- Part of the welded deck of a conveyor cart: ties the front cross beam to the rear one, under the deck plate, one on each side.
- Cross beams: 60 mm deep, inner faces 740 mm apart, tops against the same 3 mm deck plate.
- Free strip for it: 220 to 315 mm from the cart's centreline, between the nuts of a hatch and a sensor.
- The sensor's 4 mm lead crosses the strip at mid-length, 35 mm below the plate, in a bush that snaps into a 16 mm hole.
- Worst load: in an emergency stop the cargo pushes on a guide 144 mm above the beams' axis with 1,320 N, which tries to roll the front cross beam over.
- Painted after welding; 400 a year.

The emergency stop asks for bending stiffness in the upright plane: 1,320 x 0.144 = 190 N m, or 95 N m for each of the two beams if nothing else helps. A tube standing on edge suits that. At 60 mm it is as deep as the cross beams, so all tops meet the deck plate and the ends weld over the full depth.

A 60 x 30 x 2.5 mm tube in S235 has a section modulus of about 6,100 mm³, so the stress is near 16 MPa. The 30 mm width fits the free strip with room for welding on both sides.

It is sawn square to 740 mm. The one other operation is the 16 mm hole through both walls for the lead. It lies only 5 mm below the beam's axis, where bending stress is low.

The part in OpenSCAD (millimetres):

```openscad
// Long beam.

$fn = 96;

DECK_Z = 378;
DECK_T = 3;
BEAM_H = 60;
CROSS_W = 40;
CROSS_X = 390;
LONG_W = 30;
LONG_WALL = 2.5;
TUBE_R = 4;
WAY_Z = DECK_Z - DECK_T - BEAM_H / 2;
LINK_WAY = 16;
BUTTON_Z = 340;
eps = 0.01;

module rounded_rect(w, h, r) {
    offset(r = r)
        square([w - 2 * r, h - 2 * r], center = true);
}

module tube_section(w, h, wall, r) {
    difference() {
        rounded_rect(w, h, r);
        rounded_rect(w - 2 * wall, h - 2 * wall, r - wall);
    }
}

difference() {
    rotate([90, 0, 90])
        linear_extrude(height = 2 * (CROSS_X - CROSS_W / 2), center = true)
            tube_section(LONG_W, BEAM_H, LONG_WALL, TUBE_R);

    translate([0, 0, BUTTON_Z - WAY_Z])
        rotate([90, 0, 0])
            cylinder(d = LINK_WAY, h = LONG_W + 2 * eps, center = true);
}
```
